Behind the rear panel of a robot's base, the short leads of two round connectors meet the cable harness. Six sockets need a common holder there. Datum: the panel's centre line and lower edge (y, z).

- Fixing: four spacers tapped M4 at y = ±36, z = 63 and 105, ending 80 mm behind the panel.
- Sockets, width x height: two 25 x 24, two 14 x 19, one 9 x 13, one 46 x 9. They snap into 2 mm sheet and want 0.2 mm of play all round. Their latches reach 2.5 mm past the body above and below.
- It goes in with the panel through an opening from y = -42 to 42 and z = 13 to 207.
- Plugs are pushed in and pulled by hand.
- Dry, inside a closed base; 300 a year.

The sockets ask for 2 mm sheet with accurate rectangular holes, which a laser cuts in one pass without tooling. I use DC01 steel, zinc-plated after tumbling, and leave the plate flat: the spacers hold it at four points, close enough for the push of a plug.

It is 82 wide, so it passes the 84 mm opening with 1 mm a side, and 86 high, from z = 34 to 120. The sockets stand in three rows. The two large ones lie on top between the upper spacers, the two 14 mm ones and the small one in the middle, and the 46 mm one has the bottom row to itself. At least 4.6 mm of sheet stays between neighbours, and the rows are far enough apart for the latches. Each cut-out is 0.4 larger than its socket. The four fixing holes are 4.5 for M4.

The model, in FreeCAD:

```python
"""Connector plate."""

import FreeCAD as App
import Part
from FreeCAD import Vector

CLEAR = {3: 3.4, 4: 4.5, 5: 5.5, 6: 6.6, 8: 9, 10: 11}
RACK_T = 2
LINK_PLATE_W = 82
LINK_PLATE_Z = (34, 120)
LINK_SPACERS = [(y, z) for y in (36, -36) for z in (63, 105)]
LINK_PLACES = {"J1": (-15, 101), "J2": (15, 101), "J4": (-20, 69), "J3": (0, 69), "J1 encoder": (18, 69), "signals": (0, 45)}


class Connector:
    """A latched rectangular wire-to-wire connector; the socket reaches to the rear of its panel, the plug to the front."""

    def __init__(self, width, height, rear, front):
        self.width = width
        self.height = height
        self.rear = rear
        self.front = front


BIG_POWER, SMALL_POWER = Connector(25, 24, 28, 24), Connector(14, 19, 20, 20)  # 4 poles at 10 mm and 6 poles at 5.7 mm
ENCODER_LINK, SIGNAL_LINK = Connector(9, 13, 14, 16), Connector(46, 9, 14, 16)  # 8 and 30 poles at 3 mm
CUT_PLAY = 0.2  # round a connector in its cut-out
LINK = {"J1": BIG_POWER, "J2": BIG_POWER, "J3": SMALL_POWER, "J4": SMALL_POWER, **{f"J{k} encoder": ENCODER_LINK for k in (1, 2, 3, 4)}, "signals": SIGNAL_LINK}


def link_cutouts(places):
    cutouts = []
    for name, (x, y) in places.items():
        width = LINK[name].width + 2 * CUT_PLAY
        height = LINK[name].height + 2 * CUT_PLAY
        cutouts.append(Part.makeBox(width, height, RACK_T + 2, Vector(x - width / 2, y - height / 2, -1)))
    return cutouts


def connector_plate():
    plate = Part.makeBox(LINK_PLATE_W, LINK_PLATE_Z[1] - LINK_PLATE_Z[0], RACK_T, Vector(-LINK_PLATE_W / 2, LINK_PLATE_Z[0], 0))
    corners = [e for e in plate.Edges if e.BoundBox.ZLength > RACK_T / 2]
    plate = plate.makeFillet(3, corners)
    holes = [Part.makeCylinder(CLEAR[4] / 2, RACK_T + 2, Vector(x, y, -1)) for x, y in LINK_SPACERS]
    return plate.cut(link_cutouts(LINK_PLACES) + holes)


result = connector_plate()
Part.show(result)
```
